A perforated sheet shelf is strong from front to back but would sag between its side flanges. Ribs across its underside take the load out to those flanges.
- The shelf is 1.5 mm sheet, 492 mm wide between the insides of its flanges, with an inner bend radius of 1.5 mm.
- Each rib lies flat against the underside, in a band 35 mm wide between two rows of gas holes, which must stay open.
- The flanges reach 28.5 mm below the underside, and the rib may not hang lower.
- The shelf carries 1000 N, about 102 kg. If an ingot stands in the middle, two ribs share it: 500 N each at mid-length.
- The shelf is wiped with isopropanol and water with its ribs on, so the ribs must drain.
- Four ribs a shelf and four shelves a cabinet make 2,400 a year. There are no press tools.

Depth is what this rib adds. A flat strip of the same width has a section modulus of 32 × 1.5² / 6 = 12 mm³. Folding down two 20 mm legs raises that to about 300 mm³.

With 500 N in the middle of a 492 mm span, the moment is 500 × 492 / 4 = 61.5 N·m. The rib alone then sees 61,500 / 300 = 205 MPa, which is right at the yield of 304, about 205 MPa. So it needs the shelf sheet welded to it: with the 35 mm band between the holes, the section modulus is about 360 mm³ and the stress 61,500 / 360 = 171 MPa. That is under yield, by a factor of only 1.2.

It is a channel of 1.5 mm 304, laser-cut and folded twice. Its flat back, 32 mm wide, goes against the shelf and leaves 1.5 mm to the holes on each side. The open side faces down, so liquid runs out and a cloth gets in.

The 20 mm legs end 8.5 mm above the shelf's lower rim. The length is 489 mm: each end stops 1.5 mm short of the flange, where the bend begins, so the rib lies flat.

The part in CadQuery (millimetres):

```python
"""Shelf rib."""

import cadquery as cq

T_RACK = 1.5
BEND_R = 1.5
SHELF_W = 495
points = [(-16, -20), (-16, 0), (16, 0), (16, -20)]
length = SHELF_W - 2 * (T_RACK + BEND_R)
t = T_RACK
radius = BEND_R
inside = [(-16 + t, -20), (-16 + t, -t), (16 - t, -t), (16 - t, -20)]

channel = (
    cq.Workplane("XZ")
    .polyline(inside)
    .close()
    .extrude(length / 2, both=True)
    .edges("|Y and >Z")
    .fillet(radius)
)

result = (
    cq.Workplane("XZ")
    .polyline(points)
    .close()
    .extrude(length / 2, both=True)
    .edges("|Y and >Z")
    .fillet(radius + t)
    .cut(channel)
)
```
